- Top plate of a small drone: joins four ducts and carries the suction unit, sensors and control board.
- Datum: centre of the craft, z = 0 on the duct tops, front toward −y.
- Ducts: axes (±87.5, ±87.5); mouths of radius 52 stay open. From each axis, 0° toward the centre: 2 mm screws at radius 70, 0° and ±32.5°; a 2.2 hole and a slot at radius 58, ±25°.
- On top: barrel of radius 20, y −200 to −24, hoods out to x ±23; its rear tongue, 10 × 10.5, dips 0.8. Housing 40 wide to y 56, with side ribs out to x ±38 that take its screws (±34, ±7.5). Switch at (0, 65), 10 across, flat 4.5 off its axis.
- Below: sensor bar 65 × 26 from y −200, screws (±23, −180.5); board fixings 30.5 square. Both seat at z −6.
- Each rotor lifts up to 4.1 N.
- 10,000 a year.

The deck must be flat, light and stiff, above all in the nose, which reaches 128 mm past the foremost duct screws. I mould it in PA6-GF30, 2.5 mm high, with a 1.1 mm skin and ribs that bear on the ducts.

The skin alone gives a 65 mm nose 65 × 1.1³ / 12 = 7 mm⁴. Two hollow rails beside the barrel, 8.5 mm high, add 4 × 1.1 × 8.5³ / 12 = 225 mm⁴ in their side walls alone. They stand at x ±26 and are 4 mm wide, so sideways they stay 1 mm clear of the barrel's hoods.

Two 2 mm pegs locate each duct, one in its hole and one in its slot, so small errors in spacing do not jam. Three sunk screws then hold it.

The barrel rests on the deck, so a pocket 1.2 mm deep lets its tongue dip by 0.8 mm. A flat in the switch's hole stops it turning. Bosses reach down to z −6 for the control board and the sensor bar.

The part in CadQuery (millimetres):

```python
"""Deck."""

import math
import cadquery as cq

PITCH = 175  # between neighbouring rotor axes
HALF = PITCH / 2
ARM = HALF * math.sqrt(2)  # from the centre to a rotor axis
DRAFT = 0.6  # degrees, on moulded walls
ROTORS = [("front left", -45, -1, 75), ("rear left", 45, 1, 165), ("rear right", 135, -1, 75), ("front right", 225, 1, 165)]
CLEAR_D = 2.3
BOSS_D = 4.2
HARD_PILOT_D = 1.7  # in PC and glass-filled nylon
OPENING_R = 52
DECK_SCREW_R, DECK_SCREW_ANGLES = 70, (147.5, 180, 212.5)
PEG_R, PEG_ANGLES, PEG_D, PEG_H = 58, (155, 205), 2, 2
DECK_HALF, DECK_H, DECK_WALL, DECK_BEVEL, DECK_RIM = 86, 2.5, 1.1, 2, 2.5
NOSE_W, NOSE_Y = 65, -200
RAIL_X, RAIL_W, RAIL_H, RAIL_Y, RAIL_RAMP = 26, 4, 8.5, (-173, -44.5), 28
SINK_D, SINK_Z = 4.1, 0.85
DECK_RIB, CABLE_WAY = 0.8, 16
RELIEFS = [(4, (-90, -42), 0.5), (13.8, (-43, -24.2), 1.2)]  # width, ends and depth
STOP_Y = 65
STOP_D = 10
STOP_FLAT = 4.5
BARREL_R, HOUSING_Y, HOUSING_WALL, HOUSING_EDGE = 20, (-24, 56), 1, 3
PIPE_Y = 7.5
HOUSING_SCREW = (34, PIPE_Y)
BAR_L = 26
BAR_Y = NOSE_Y + BAR_L / 2
BAR_SCREW = (23, 6.5)
BAR_BOSS_Z = -6
FLIGHT_HOLES = 30.5
FLIGHT_BOSS_Z = -6


def lean(height, degrees=DRAFT):
    """How far a drafted wall leans over that height."""
    return height * math.tan(math.radians(degrees))


def polar(radius, degrees):
    return radius * math.cos(math.radians(degrees)), radius * math.sin(math.radians(degrees))


def corners(x, y):
    return [(x, y), (-x, y), (-x, -y), (x, -y)]


def cone(d0, d1, z0, z1, points):
    """Cones along z at the points, d0 across at z0 and d1 at z1."""
    shape = cq.Solid.makeCone(d0 / 2, d1 / 2, z1 - z0, cq.Vector(0, 0, z0), cq.Vector(0, 0, 1))
    return cq.Workplane().pushPoints(points).eachpoint(lambda place: shape.moved(place))


def boss(d, root, tip, points):
    """Drafted round bosses down from root to tip, d across at the tip."""
    return cone(d, d + 2 * lean(root - tip), tip, root, points)


def rod(d, z0, z1, points):
    return cq.Workplane(origin=(0, 0, z0)).pushPoints(points).circle(d / 2).extrude(z1 - z0)


def block(x, y, root, tip):
    """A drafted block along z between the pairs x and y, which hold at its tip."""
    width, length = x[1] - x[0], y[1] - y[0]
    more = 2 * lean(abs(tip - root))
    return (
        cq.Workplane(origin=(sum(x) / 2, sum(y) / 2, root))
        .rect(width + more, length + more)
        .workplane(offset=tip - root)
        .rect(width, length)
        .loft(ruled=True)
    )


DUCTS = [cq.Location((*polar(ARM, bearing), 0), (0, 0, bearing)) for _, bearing, _, _ in ROTORS]
PEGS = [(duct * cq.Location((*polar(PEG_R, a), 0))).toTuple()[0] for duct in DUCTS for a in PEG_ANGLES]
DECK_SCREWS = [(duct * cq.Location((*polar(DECK_SCREW_R, a), 0))).toTuple()[0] for duct in DUCTS for a in DECK_SCREW_ANGLES]
FLIGHT_SCREWS = corners(FLIGHT_HOLES / 2, FLIGHT_HOLES / 2)
BAR_SCREWS = [(side * BAR_SCREW[0], BAR_SCREW[1]) for side in (1, -1)]


def deck_outline(inset):
    r, edge = OPENING_R + inset, DECK_HALF - inset
    cut = HALF - math.sqrt(r ** 2 - (HALF - edge) ** 2)
    nose = NOSE_W / 2 - inset
    mid = HALF - r / math.sqrt(2)  # halfway round each opening
    return (
        cq.Workplane()
        .moveTo(-nose, NOSE_Y + inset)
        .lineTo(nose, NOSE_Y + inset)
        .lineTo(nose, NOSE_Y + BAR_L)
        .lineTo(HALF - r, -HALF)
        .threePointArc((mid, -mid), (edge, -cut))
        .lineTo(edge, cut)
        .threePointArc((mid, mid), (cut, edge))
        .lineTo(-cut, edge)
        .threePointArc((-mid, mid), (-edge, cut))
        .lineTo(-edge, -cut)
        .threePointArc((-mid, -mid), (r - HALF, -HALF))
        .lineTo(-nose, NOSE_Y + BAR_L)
        .close()
    )


def rail(x, less):
    """A ramped rail on the deck, or with less the hollow under it."""
    (front, rear), top = RAIL_Y, DECK_H + RAIL_H - less
    ramp, half = 3.4 * less, RAIL_W / 2 - less
    toe = RAIL_RAMP * (DECK_WALL + less) / RAIL_H
    foot = DECK_H - DECK_WALL - less
    side = [(front + ramp - toe, foot), (rear - ramp + toe, foot), (rear - RAIL_RAMP, top), (front + RAIL_RAMP, top)]
    return (
        cq.Workplane("YZ", origin=(x, 0, 0))
        .polyline(side)
        .close()
        .extrude(RAIL_W, both=True)
        .intersect(block((x - half, x + half), (front - 9, rear + 9), foot, top + 1))
    )


def flatted(d, flat, y):
    """The outline of a round hole at y with a flat on its +x side."""
    end = math.sqrt((d / 2) ** 2 - flat ** 2)
    return cq.Workplane(origin=(0, y, 0)).moveTo(flat, -end).threePointArc((-d / 2, 0), (flat, end)).close()


under = DECK_H - DECK_WALL
rails = [(rail(x, 0), rail(x, DECK_WALL)) for x in (RAIL_X, -RAIL_X)]
switch_hole = flatted(STOP_D + 0.2, STOP_FLAT + 0.1, STOP_Y)
deck = deck_outline(0).extrude(DECK_H).faces(">Z").edges().chamfer(DECK_BEVEL)

# Hollow from below, with ribs that bear on the ducts and guide the flat cable
cavity = deck_outline(DECK_RIM).extrude(under)
for angle in (45, 135):
    cavity = cavity.cut(cq.Workplane().transformed(rotate=(0, 0, angle)).rect(PITCH, DECK_RIB).extrude(under))
cable_ribs = (
    cq.Workplane(origin=(0, HOUSING_Y[1] - 1 + NOSE_Y, 0))
    .pushPoints([(CABLE_WAY / 2, 0), (-CABLE_WAY / 2, 0)])
    .rect(DECK_RIB, -2 * NOSE_Y)
    .extrude(under)
)
cavity = (
    cavity.cut(cable_ribs)
    .cut(rod(SINK_D + 2 * DECK_WALL, 0, under, DECK_SCREWS))
    .cut(rod(SINK_D + DECK_WALL, 0, under, corners(*HOUSING_SCREW)))
)
deck = deck.cut(cavity)
for ridge, hollow in rails:
    deck = deck.union(ridge).cut(hollow)

# Under the barrel a channel clears its gate mark, and a pocket lets its tongue spring down
for width, (start, end), depth in RELIEFS:
    deck = deck.union(
        block((-width / 2 - DECK_WALL, width / 2 + DECK_WALL), (start - DECK_WALL, end + DECK_WALL), under + 0.2, under - depth)
    )
for width, ends, depth in RELIEFS:
    deck = deck.cut(block((-width / 2, width / 2), ends, DECK_H, DECK_H - depth))

# A flat in its hole keeps the stop switch from turning
deck = deck.cut(switch_hole.extrude(DECK_H))

# Two pegs locate each duct
deck = deck.union(rod(PEG_D, 0.5 - PEG_H, under, PEGS))
deck = deck.union(cone(PEG_D - 0.8, PEG_D, -PEG_H, 0.5 - PEG_H, PEGS))
deck = deck.cut(rod(SINK_D, SINK_Z, DECK_H, DECK_SCREWS))
deck = deck.cut(rod(CLEAR_D, 0, DECK_H, [*DECK_SCREWS, *corners(*HOUSING_SCREW)]))

# A tongue inside the rear part of the housing's wall locates it
half, rear = BARREL_R - HOUSING_WALL, HOUSING_Y[1] - HOUSING_WALL - 0.3
tongue_plane = cq.Plane(origin=(0, (rear + BARREL_R) / 2, DECK_H))
tongue = (
    cq.Workplane(tongue_plane)
    .rect(2 * half, rear - BARREL_R)
    .extrude(1.2)
    .edges("|Z")
    .fillet(HOUSING_EDGE)
    .cut(
        cq.Workplane(tongue_plane)
        .rect(2 * (half - DECK_RIB), rear - BARREL_R - 2 * DECK_RIB)
        .extrude(1.2)
        .edges("|Z")
        .fillet(HOUSING_EDGE - DECK_RIB)
    )
)
deck = deck.union(tongue)

# Bosses for the flight board and the sensor bar
deck = deck.union(boss(BOSS_D + 0.6, under, FLIGHT_BOSS_Z, FLIGHT_SCREWS))
deck = deck.cut(rod(HARD_PILOT_D, FLIGHT_BOSS_Z, under, FLIGHT_SCREWS))
bar_points = [(x, BAR_Y + y) for x, y in BAR_SCREWS]
deck = deck.union(boss(BOSS_D, under, BAR_BOSS_Z, bar_points))
deck = deck.cut(rod(HARD_PILOT_D, BAR_BOSS_Z, under, bar_points))

result = deck
```
